A desk robot wears closed headphones, and this is one of the cups, fixed to the side of a rounded head 65 mm wide whose wall is 2 mm thick. The ear's axis lies 3.8 mm above the head's centre. Measured from that centre along the axis, the head's skin is at about 32.5 mm, curving away all round; it has a round opening of 22.6 mm, split by the upright seam between the front and rear shells that close round the cup, and the end of a headband, 7.5 mm wide from front to back, comes down to 13.05 mm above the axis. The cup must not turn, must stay on under a 90 N outward pull for 10 s, and is needed 400,000 times a year.

The seam runs through the opening, so the shells can trap the cup and it needs no screw or glue. Its 22.4 mm neck passes the wall and ends in two tabs inside the head, 6 mm wide, above and below the neck at the seam. They take the outward pull. The groove between tabs and outer ring follows the head's curve up and down, but runs straight from front to back, where the head curves away too, so it alone would let the cup turn. The flat on the ring prevents that: it lies 0.05 mm under the headband's end and meets its edge, 3.75 mm from the middle, after about 0.8 degrees.

It is moulded in black ABS. The core forms the hollow inside and two slides form the groove.

Outside, a 27.2 mm ring covers the opening's edge by 2.3 mm. A 22.4 mm step and an 18 mm cap follow, out to 42 mm from the head's centre. The step and cap are hollow, with walls of about 1.4 mm and a 1.6 mm face, so they cool evenly. The ring is cut flat 13 mm above the axis, where the headband ends. Two arcs and a dimple, 0.45 mm deep, decorate the cap.

The model, in CadQuery:

```python
"""Ear cup. Its axis is z, outward from the open back at z = 0, which lies 27 mm from the head's centre; y is up."""

import math
import cadquery as cq

HEAD_WALL = 2
EQUATOR = (32.5, -33.6, 34.4, 3, 2.6, 0)
EAR_Y, EAR_RING, EAR_STEP, EAR_CAP, EAR_GROOVE = 3.8, 27.2, 22.4, 18, 11.4
EAR_RING_X, EAR_STEP_X, EAR_CAP_X, EAR_BACK_X = 34.7, 37.8, 42, 27  # from the head's centre
EAR_WALL, EAR_TAB, EAR_FLAT = 1.4, 6, 13


def oval(z, half, low, high, n_low, n_high, mid, count=40):
    """A closed outline at height z, even about x = 0. Fullness 2 is an ellipse, 3 is full, 6 is nearly square."""
    points = []
    for k in range(count):
        t = 2 * math.pi * (k + count // 8 + 0.5) / count
        c, s = math.cos(t), math.sin(t)
        n, reach = (n_high, high - mid) if s > 0 else (n_low, mid - low)
        r = (abs(c) ** n + abs(s) ** n) ** (-1 / n)
        points.append(cq.Vector(half * r * c, mid + reach * r * s, z))
    return cq.Wire.assembleEdges([cq.Edge.makeSpline(points, periodic=True, parameters=list(range(count + 1)))])


def inset(outline, by):
    half, low, high, *rest = outline
    return (half - by, low + by, high - by, *rest)


STANDING = cq.Plane((0, 0, 0), xDir=(0, 0, 1), normal=(1, 1, 0))  # turned profiles about the z axis


def ear_profile():
    """(height, radius), from the cup's open back."""
    ring, step, cap = EAR_RING / 2, EAR_STEP / 2, EAR_CAP / 2
    outside = [(EAR_BACK_X, step - EAR_WALL), (EAR_BACK_X, ring), (EAR_RING_X - 0.6, ring), (EAR_RING_X - 0.15, ring - 0.25), (EAR_RING_X, ring - 0.7), (EAR_RING_X - 0.1, ring - 1.2), (EAR_RING_X - 0.7, ring - 1.5),
               (EAR_RING_X - 0.7, step), (EAR_STEP_X - 0.4, step - 0.1), (EAR_STEP_X, step - 0.5), (EAR_STEP_X, cap + 0.1), (EAR_CAP_X - 0.5, cap - 0.05), (EAR_CAP_X - 0.1, cap - 0.45), (EAR_CAP_X, 0)]
    inside = [(EAR_CAP_X - 1.6, 0), (EAR_CAP_X - 1.6, cap - EAR_WALL - 0.1), (EAR_STEP_X - EAR_WALL, cap - EAR_WALL), (EAR_STEP_X - EAR_WALL, step - EAR_WALL - 0.15)]
    return [(x - EAR_BACK_X, r) for x, r in outside + inside]


def make_ear_cup():
    top = EAR_CAP_X - EAR_BACK_X
    seam = cq.Plane((0, -EAR_Y, -EAR_BACK_X), xDir=(0, 0, 1), normal=(-1, 0, 0))  # the head's equator, as the cup sees it
    place = cq.Location(seam)

    # the shell's wall lies in the groove
    outlines = [oval(z, *inset(EQUATOR, -0.05 - abs(z) * 0.013)).moved(place) for z in (-15, 0, 15)]
    tab_outline = oval(-EAR_TAB / 2, *inset(EQUATOR, HEAD_WALL + 0.2)).moved(place)
    tabs = cq.Workplane(obj=cq.Solid.extrudeLinear(tab_outline, [], seam.zDir * EAR_TAB))
    core = cq.Workplane("XY", origin=(0, 0, -1)).circle(EAR_STEP / 2).extrude(top + 1)
    groove = cq.Workplane(obj=cq.Solid.makeLoft(outlines, True)).cut(tabs).cut(core)

    # the headband ends just above this flat, and keeps the cup from turning
    flat = cq.Workplane("XY").box(12, 2, 30).translate((0, EAR_FLAT + 1, 0))

    # two arcs with barbed ends, and a dimple
    marks = (
        cq.Sketch()
        .circle(EAR_GROOVE / 2 + 0.3)
        .circle(EAR_GROOVE / 2 - 0.3, mode="s")
        .push([(0.7, EAR_GROOVE / 2), (-0.7, -EAR_GROOVE / 2)])
        .rect(1.2, 2, mode="s")
        .reset()
        .push([(-0.2, EAR_GROOVE / 2), (0.2, -EAR_GROOVE / 2)])
        .rect(0.7, 1.8)
        .reset()
        .circle(0.6)
        .clean()
    )
    engraving = cq.Workplane("XY", origin=(0, 0, top - 0.45)).placeSketch(marks).extrude(1)

    return (
        cq.Workplane(STANDING)
        .polyline(ear_profile())
        .close()
        .revolve(360, (0, 0, 0), (1, 0, 0))
        .cut(groove)
        .cut(flat)
        .cut(engraving)
    )


result = make_ear_cup()
```
